The nose cover of a UAV lifts off to reach the electronics, and it needs something firm to screw to. Design that support, 24 a year. It is bonded to a flat sill in the plane where cover and lower shell part, which rises 6.2° toward the tail.

Measured level, aft from the nose, the cover's outside half width is 154 mm at 200, 214 at 400, 254 at 650, 279 at 900 and 290 at 1,150; its skin is 2.5 mm thick and leans in slightly as it rises. Four M4 screws a side enter square to the skin at 290, 580, 870 and 1,160, 9.5 mm above the parting plane, under flanges 9.4 mm across. Air load is about 120 N a screw. The sill runs from 135 to 1,195, and the opening inside it must stay as wide as possible for the equipment.

Eight separate brackets would each have to be lined up with a curved skin. One U-shaped rail does it in a single piece: two sides that follow the skin's inside, joined by a bar across the front. It is laser-cut from 19 mm 6061 plate, so the curve costs nothing extra and the flat underside beds on the sill.

The plate's thickness is set by the screws. They enter at its middle, with 7.5 mm of metal above and below each M4 thread, and their flanges draw the skin onto solid backing. The rail's edge is square and the skin leans, so at the screws the skin first stands 0.8 to 1.1 mm off, and is bent in by that much as they are tightened. The rail is 12 mm wide: the thread runs right through, three diameters long, and the opening loses little. The outer edge is drawn to the skin's narrower upper level, so the leaning cover still slides down over it. The threads are drilled and tapped from the side after cutting.

CAD program (CadQuery, mm):

```python
"""Front rail. x runs aft from the nose along the parting plane, which rises 6.2 degrees, so level stations grow by 0.6%.
z = 0 is the plate's middle, where the screws enter; the parting plane is its underside, z = -9.5."""

import math
import cadquery as cq

HULL = [  # x, half width, top, bottom
    (0, 16, 600, 576), (12, 34, 609, 567), (40, 62, 630, 553), (100, 104, 694, 534), (200, 154, 800, 517), (400, 214, 920, 504),
    (650, 254, 994, 503), (900, 279, 1033, 507), (1150, 290, 1049, 509), (1345, 294, 1050, 509), (1750, 294, 1043, 506),
    (2200, 292, 1048, 503), (2400, 288, 1058, 503), (2590, 286, 1064, 503), (2900, 278, 1068, 512), (3100, 264, 1062, 558),
    (3250, 236, 1044, 628), (3360, 186, 1012, 716), (3430, 108, 976, 784)]
FULL_ABOVE = 2.3  # 2 would be an ellipse
SEAM_X = 1345
NOSE_Z, CHINE_Z = 588, 735
HULL_WALL = 2.5
LEAN = 0.05  # draft at every rim
BOND = 0.14
T190 = 19.05
RAIL_W = 12
FRONT_RAIL = (135, 1195)
RIM_SCREW = T190 / 2
COVER_SCREW_X = (290, 580, 870, 1160)
SLOPE = (CHINE_Z - NOSE_Z) / SEAM_X


def steps(first, last, count):
    return [first + (last - first) * k / (count - 1) for k in range(count)]


def row(table, at):
    """The table's values at a station, on curves that pass through its rows and never overshoot them."""
    k = min(max(sum(r[0] <= at for r in table) - 1, 0), len(table) - 2)
    span = table[k + 1][0] - table[k][0]
    t, out = (at - table[k][0]) / span, []
    for i in range(1, len(table[0])):
        before, rate, after = ((table[j + 1][i] - table[j][i]) / (table[j + 1][0] - table[j][0]) for j in (max(k - 1, 0), k, min(k + 1, len(table) - 2)))
        p, q = (2 * r * rate / (r + rate) if r * rate > 0 else 0 for r in (before, after))
        out.append((1 + 2 * t) * (1 - t) ** 2 * table[k][i] + t * (1 - t) ** 2 * span * p + t * t * (3 - 2 * t) * table[k + 1][i] + t * t * (t - 1) * span * q)
    return out


def solve(f, low, high):
    """Where f changes its sign between low and high."""
    rising = f(high) > 0
    for _ in range(36):
        middle = (low + high) / 2
        low, high = (low, middle) if (f(middle) > 0) == rising else (middle, high)
    return low


def chine(x):
    """Height of the widest line, where the shells part."""
    return NOSE_Z + SLOPE * x


def half_width(x, z):
    """Half width of the hull at a distance z above the chine."""
    width, top, _ = row(HULL, x)
    high = top - chine(x)
    return (width - LEAN * z) * max(1 - abs(z / high) ** FULL_ABOVE, 0) ** (1 / FULL_ABOVE)


def rim_screw(x, normal):
    """Where a screw of the cover meets the skin, and the way out there."""
    a, point, b = (cq.Vector(at, half_width(at, 0), chine(at)) for at in (x - 1, x, x + 1))
    start, out = point + normal * RIM_SCREW, normal.cross(b - a).normalized()

    def outside(t):
        p = start + out * t
        return abs(p.y) - half_width(p.x, abs(p.z - chine(p.x)))

    return start + out * solve(outside, -3, 1), out


def rail_line(x, level):
    """A rail's outer edge at x, if it reaches to this level over the chine: its distance along the chine, and its half width."""
    stretch = math.hypot(1, SLOPE)

    def wide(at):
        return half_width(at - level * SLOPE, level * stretch)

    return x * stretch, wide(x) - HULL_WALL * math.hypot(1, (wide(x + 1) - wide(x - 1)) / 2) - BOND


# the right rail
first, last = FRONT_RAIL
outer = [rail_line(first + (last - first) * t ** 1.3, T190) for t in steps(0, 1, 24)]
inner = [(x, y - RAIL_W) for x, y in outer]
parameters = list(range(len(outer)))
rail = (
    cq.Workplane("XY")
    .spline(outer, parameters=parameters)
    .lineTo(*inner[-1])
    .spline(inner[::-1], parameters=parameters)
    .close()
    .extrude(T190 / 2, both=True)
)

# its tapped holes, square to the skin
normal = cq.Vector(-SLOPE, 0, 1).normalized()
middle = cq.Plane(origin=cq.Vector(0, 0, NOSE_Z) + normal * RIM_SCREW, xDir=cq.Vector(1, 0, SLOPE), normal=normal)
for x in COVER_SCREW_X:
    at, out = rim_screw(x, normal)
    start = middle.toLocalCoords(at - out * HULL_WALL)
    along = middle.toLocalCoords(middle.origin - out)
    drill = cq.Workplane(cq.Plane(origin=start - along, normal=along)).circle(4 / 2).extrude(RAIL_W + 4 + 1)
    rail = rail.cut(drill)

# the bar across the nose
nose_x, nose_y = outer[0]
nose = cq.Workplane("XY").moveTo(nose_x + RAIL_W / 2, 0).rect(RAIL_W, 2 * nose_y).extrude(T190 / 2, both=True)

result = rail.union(rail.mirror("XZ")).union(nose)
```
